At the tip of an inflatable arm, an air-filled ring grips a tool handle 34 mm in diameter; this part is one half of the ring, split across its axis. It meets the other half, which carries the stem for the air, in a flat plane, and both the outer and the inner joint must hold 25 kPa, 30 at most. The handle comes in two pieces that clamp the ring's inner edge between them, round a 29.6 mm spigot. Outside, the ring lies in a hollow of 35.1 mm radius that narrows by 4 degrees away from the joint plane, with a groove 2.3 mm deep for the outer edge. The tool weighs 0.2 kg and wiping twists it with 0.2 N m. It works close to a face. Two a year.

The ring has to be soft and has to swell onto the handle, so it is film: PVC, 0.4 mm thick, dip-moulded on a simple former, which is open in the middle so that no air is caught there. Flat film stretched over it would thin to about a third, for the walls and the rounded end have 3.4 times the area of the flat ring that they stand on. Air at 30 kPa loads its outer wall with 0.03 × 35 / 0.4 = 2.6 MPa at most.

I give the half a 70 mm outside diameter, a 34 mm bore and a depth of 26 mm. The outer wall leans in by 4 degrees, as the hollow does, and the inner wall leans out by as much, so the skin also lifts off its former. The far end is rounded almost to a half circle, the shape that air would push it to.

Flat edges 2 mm wide run round outside and inside at the joint plane, for welding to the other half. The outer one reaches 37 mm radius and fits the groove. The inner one leaves a 30 mm opening, which passes the spigot and gives the handle's halves an edge to clamp.

The part in FreeCAD (millimetres):

```python
"""Ring near skin."""

import math
import FreeCAD as App
import Part
from FreeCAD import Vector

FILM = 0.4
RING_R, RING_BORE, RING_HALF = 35, 34, 26  # outer radius, bore, half length
RING_DRAFT = 4  # the filled ring is round; its sides are drawn with draft
RING_FIN = 2  # width of its seams


def sin(angle):
    return math.sin(math.radians(angle))


def cos(angle):
    return math.cos(math.radians(angle))


def ring_section(by):
    """Half of the ring's air, or all within a surface so far outside it, in the x-z plane."""
    inner, outer = RING_BORE / 2 + FILM - by, RING_R - FILM + by
    crown = (outer - inner) / 2 - RING_HALF * sin(RING_DRAFT)
    high = RING_HALF - FILM + by
    lean = high * sin(RING_DRAFT) / cos(RING_DRAFT)

    # the top corners are rounded with arcs tangent to the sides and the top
    radius = crown - 0.5
    half_turn = (90 - RING_DRAFT) / 2
    reach = radius * sin(half_turn) / cos(half_turn)  # from corner to tangent point
    left, right = inner + lean + reach, outer - lean - reach  # arc centres
    middle = (90 + RING_DRAFT) / 2
    side_x = radius * cos(RING_DRAFT)
    side_z = high - radius + radius * sin(RING_DRAFT)
    mid_x = radius * cos(middle)
    mid_z = high - radius + radius * sin(middle)

    p1 = Vector(inner, 0, 0)
    p2 = Vector(outer, 0, 0)
    p3 = Vector(right + side_x, 0, side_z)
    p4 = Vector(right, 0, high)
    p5 = Vector(left, 0, high)
    p6 = Vector(left - side_x, 0, side_z)
    edges = [
        Part.LineSegment(p1, p2).toShape(),
        Part.LineSegment(p2, p3).toShape(),
        Part.Arc(p3, Vector(right + mid_x, 0, mid_z), p4).toShape(),
        Part.LineSegment(p4, p5).toShape(),
        Part.Arc(p5, Vector(left - mid_x, 0, mid_z), p6).toShape(),
        Part.LineSegment(p6, p1).toShape(),
    ]
    return Part.Face(Part.Wire(edges))


skin = ring_section(FILM).revolve(Vector(0, 0, 0), Vector(0, 0, 1), 360)
fin = Part.makeCylinder(RING_R + RING_FIN, FILM).cut(
    Part.makeCylinder(RING_BORE / 2 - RING_FIN, FILM)
)
skin = skin.fuse(fin).removeSplitter()
skin = skin.cut(ring_section(0).revolve(Vector(0, 0, 0), Vector(0, 0, 1), 360))

result = skin.removeSplitter()
Part.show(result)
```
